Part: the wall around the electronics of a racing drone, between frame and cover. Datum: centre of the frame's upper face; heights from there.

- Four posts, 5 mm across, stand on a 42 mm square. The cover, 54 mm square with 6 mm corners, rests at 31 mm.
- Inside, boards reach 24.6 mm from the centre at the rear. They are wired before this part goes on from above.
- Outside each wall stands a controller board, 32 mm square, its back 28.8 mm from the centre. M2 screws hold it at 12.5 mm left, 2.7 mm high, and 12.5 mm right, 23.2 mm high, seen from outside.
- Wires pass behind each board up to 15.2 mm right and 13 mm high. Capacitors reach 8.9 mm to either side at frame level.
- A 1.4 mm coaxial cable leaves the left wall 24.6 mm behind the centre, 25 mm high.
- Airflow at 240 km/h; ten a year, no tooling.

At ten a year with no tooling I print it in ASA, upright on its lower rim. The wall is 1.6 mm, which leaves 0.8 mm to the boards at the rear.

The wires decide the shape. Each side has an opening 25.1 mm wide and 17.5 mm high that runs out at the bottom, so the shell drops over the wired boards and nothing is threaded through. The openings also let air in.

Two bosses on each side stand 1.8 mm proud and hold the controller's back at 28.8 mm. Their 2.9 mm holes take knurled M2 inserts, since screws cut into plastic wear out with repairs. A slope under the upper boss lets it print without support.

In each corner a quarter ring, 5 mm high, sits 0.25 mm from the post and locates the shell. A slot, 2.6 mm wide and open at the top, takes the coaxial cable.

The part in FreeCAD (millimetres):

```python
"""Body shell."""

import FreeCAD as App
import Part
from FreeCAD import Vector

STRAP_T = 1.5
PACK_H = 75
SKID_T = 1.5
GRIP_T = 1.5
TRAY_H = 8
PACK_Z = STRAP_T + SKID_T
GRIP_Z = PACK_Z + PACK_H
TRAY_Z = GRIP_Z + GRIP_T
FRAME_T = 6.35
FRAME_Z = TRAY_Z + TRAY_H
DECK = FRAME_Z + FRAME_T
BODY, POSTS, WALL = 54, 42, 1.6
BODY_R = (BODY - POSTS) / 2
SHELL_H = 31
TOP_H = 9
POST_D = 5
ROOF = DECK + SHELL_H + TOP_H
PORT, PORT_TOP, CRADLE_H = (-9.5, 15.6), 17.5, 5  # the opening behind each speed controller
ESC_GAP = 1.8
ESC_UP = 10.5
ESC_HOLES = [(-12.5, -7.8), (12.5, 12.7)]
INSERT_D, INSERT_HOLE = 3, 2.9  # knurled M2 inserts
COAX_Z = (ROOF - 6, ROOF - 15)

X, Z = Vector(1, 0, 0), Vector(0, 0, 1)


def polygon(points):
    return Part.Face(Part.makePolygon(points + points[:1]))


def turned(points):
    """A half section, radius against height, to revolve about z."""
    return polygon([Vector(r, 0, z) for r, z in points])


def rounded_box(size, radius):
    box = Part.makeBox(size, size, SHELL_H, Vector(-size / 2, -size / 2, 0))
    return box.makeFillet(radius, [e for e in box.Edges if e.BoundBox.ZLength > SHELL_H / 2])


def side_plane(k):
    """The face of speed controller k, seen from outside: 0 rear, 1 right, 2 front, 3 left."""
    front = App.Placement(Vector(0, -BODY / 2, ESC_UP), App.Rotation(X, 90))
    return App.Placement(Vector(), App.Rotation(Z, 180 + 90 * k)) * front


boss = 2 * INSERT_D
shell = rounded_box(BODY, BODY_R).cut(rounded_box(BODY - 2 * WALL, BODY_R - WALL))

# behind each standoff, clear of the boards
bore = POST_D / 2 + 0.25
cradle = turned([(bore + 0.6, 0), (BODY_R - 1, 0), (BODY_R - 1, CRADLE_H), (bore, CRADLE_H), (bore, 0.6)]).revolve(Vector(), Z, 90)
cradle.translate(Vector(POSTS / 2, POSTS / 2, 0))
added = [cradle.rotated(Vector(), Z, 90 * k) for k in range(4)]
removed = []

for k in range(4):
    face = side_plane(k).toMatrix()
    for x, y in ESC_HOLES:  # bosses for the speed controllers, with a slope beneath
        foot = max(y - boss / 2 - ESC_GAP, -ESC_UP)
        section = polygon([
            Vector(x - boss / 2, foot, 0),
            Vector(x - boss / 2, y - boss / 2 if foot > -ESC_UP else foot, ESC_GAP),
            Vector(x - boss / 2, y + boss / 2, ESC_GAP),
            Vector(x - boss / 2, y + boss / 2, 0),
        ])
        added.append(section.extrude(Vector(boss, 0, 0)).transformed(face))
        hole = Part.makeCylinder(INSERT_HOLE / 2, ESC_GAP + WALL, Vector(x, y, -WALL))
        removed.append(hole.transformed(face))
    # for wires and air; open below, so that the shell comes down over the wired stack
    top = PORT_TOP - ESC_UP
    port = polygon([
        Vector(PORT[0], -ESC_UP, -WALL),
        Vector(PORT[1], -ESC_UP, -WALL),
        Vector(PORT[1], top - 2, -WALL),
        Vector(PORT[1] - 2, top, -WALL),
        Vector(PORT[0] + 2, top, -WALL),
        Vector(PORT[0], top - 2, -WALL),
    ])
    removed.append(port.extrude(Vector(0, 0, WALL)).transformed(face))

# the coaxial cable goes out here
removed.append(Part.makeBox(9, 2.6, SHELL_H, Vector(BODY / 2 - 3 - 9 / 2, POSTS / 2 + 3.6 - 2.6 / 2, COAX_Z[1] - DECK - 1.5)))

result = shell.multiFuse(added).removeSplitter().cut(removed).removeSplitter()
Part.show(result)
```
